The sealing roller of a tray sealer runs at 180 °C and is driven by a belt. This shaft carries the roller's left end and brings in the drive. Distances run outward from the roller's end face.
- The roller is aluminium, 48 mm across. It has a reamed 16 mm bore, in which a heater begins 29 mm deep, and four M4 threads on a 40 mm circle.
- A 6002 bearing (15 x 32 x 9) sits from 10 to 19 mm, its inner ring pressed on.
- The bearing's plate begins at 11 mm. Screw heads 4 mm high must turn clear of it.
- The belt pulley has a 12 mm bore and is 23 mm long, starting at 26.5 mm. It takes a key 4 x 4 x 16.
- Torque is up to 2.5 N m.
- The belt is rated for 130 °C, so little heat may reach the pulley.
- Quantity: 400 a year.

The shaft must pass torque but little heat. Stainless steel conducts about a tenth as well as aluminium, and grade 303 turns easily. How warm the pulley gets is to be tested.

A 15.98 mm spigot centres the shaft in the roller's bore. It is 28.5 mm long, which stops the heater from wandering and leaves it 0.5 mm. The flange is 47 mm across and 5 thick, so the screw heads end 2 mm short of the plate.

A 19 mm shoulder meets only the bearing's inner ring. The seat is 15.01 mm, for a press fit. Beyond it the shaft drops to 14.98 mm, so the bearing slides on freely until its last 9 mm.

At 26.5 mm a step down to 11.98 mm locates the pulley. The keyway is milled 2.5 mm deep. Even taken as a 9.5 mm round, what remains sees 16 x 2500 / (π x 9.5³) = 15 MPa in torsion.

The part in build123d (millimetres):

```python
"""Drive shaft."""

from build123d import *

CLEAR = {3: 3.4, 4: 4.5, 5: 5.5}
BARREL_L = 188
HEATER_D = 16
HEATER_L = 130
FLANGE_D, FLANGE_T, FLANGE_PCD, FLANGE_SCREWS = 47, 5, 40, 4  # the screws come out past the bearing
SPIGOT_L = (BARREL_L - HEATER_L) / 2 - 0.5  # the spigots keep the heater in the middle
MAIN_BEARING = (15, 32, 9)
SHOULDER_D = 19
PULLEY_BORE = 12
KEY_W, KEY_L, KEY_DEPTH, KEY_X = 4, 16, 2.5, 134
KEYWAY = (KEY_L, KEY_W - 0.02)  # DIN 6885, P9
TIGHT, SLIP = 0.01, 0.02  # inner rings are pressed on; outer rings slide into their seats
BEARING_SUNK = 8
SPAN, PLATE = 105, 12
OUTSIDE = SPAN + PLATE
BRACKET_T = 2.5
PULLEY_FACE = 12
PULLEY_RIM = 1.5
HUB_L = 8
PULLEY_X, PULLEY_HALF = OUTSIDE + BRACKET_T + 1, PULLEY_FACE / 2 + PULLEY_RIM  # PULLEY_X is measured from the roller's middle
PULLEY_END = PULLEY_X + 2 * PULLEY_HALF + HUB_L + 1
X = Vector(1, 0, 0)
Z = Vector(0, 0, 1)


def turned(outline):
    """Solid of revolution about z, from (diameter, z) points."""
    with BuildPart() as piece:
        with BuildSketch(Plane.XZ):
            Polygon(*[(d / 2, z) for d, z in outline], align=None)
        revolve(axis=Axis.Z)
    return piece.part


SEAT_Z = SPAN + BEARING_SUNK - MAIN_BEARING[2] - BARREL_L / 2  # a half shaft's origin is its face against the barrel
SEAT_D, SEAT_END = MAIN_BEARING[0] + TIGHT, SEAT_Z + MAIN_BEARING[2]
STUB = [(HEATER_D - SLIP - 1, -SPIGOT_L), (HEATER_D - SLIP, 0.5 - SPIGOT_L), (HEATER_D - SLIP, 0), (FLANGE_D - 1, 0), (FLANGE_D, 0.5), (FLANGE_D, FLANGE_T - 0.5),
        (FLANGE_D - 1, FLANGE_T), (SHOULDER_D, FLANGE_T), (SHOULDER_D, SEAT_Z), (SEAT_D, SEAT_Z), (SEAT_D, SEAT_END), (MAIN_BEARING[0] - SLIP, SEAT_END + 1)]
PULLEY_Z = PULLEY_X - BARREL_L / 2
DRIVE_END = PULLEY_END - BARREL_L / 2
DRIVE_SHAFT = STUB + [(MAIN_BEARING[0] - SLIP, PULLEY_Z), (PULLEY_BORE - SLIP, PULLEY_Z), (PULLEY_BORE - SLIP, DRIVE_END - 0.5), (PULLEY_BORE - SLIP - 1, DRIVE_END)]
KEY_Z = KEY_X - BARREL_L / 2

with BuildPart() as shaft:
    add(turned([(0, -SPIGOT_L), *DRIVE_SHAFT, (0, DRIVE_END)]))
    with PolarLocations(FLANGE_PCD / 2, FLANGE_SCREWS):
        Hole(CLEAR[4] / 2)
    with BuildSketch(Plane((PULLEY_BORE / 2, 0, KEY_Z), Z, X)):
        SlotOverall(*KEYWAY)
    extrude(amount=-KEY_DEPTH, mode=Mode.SUBTRACT)

result = shaft.part
```
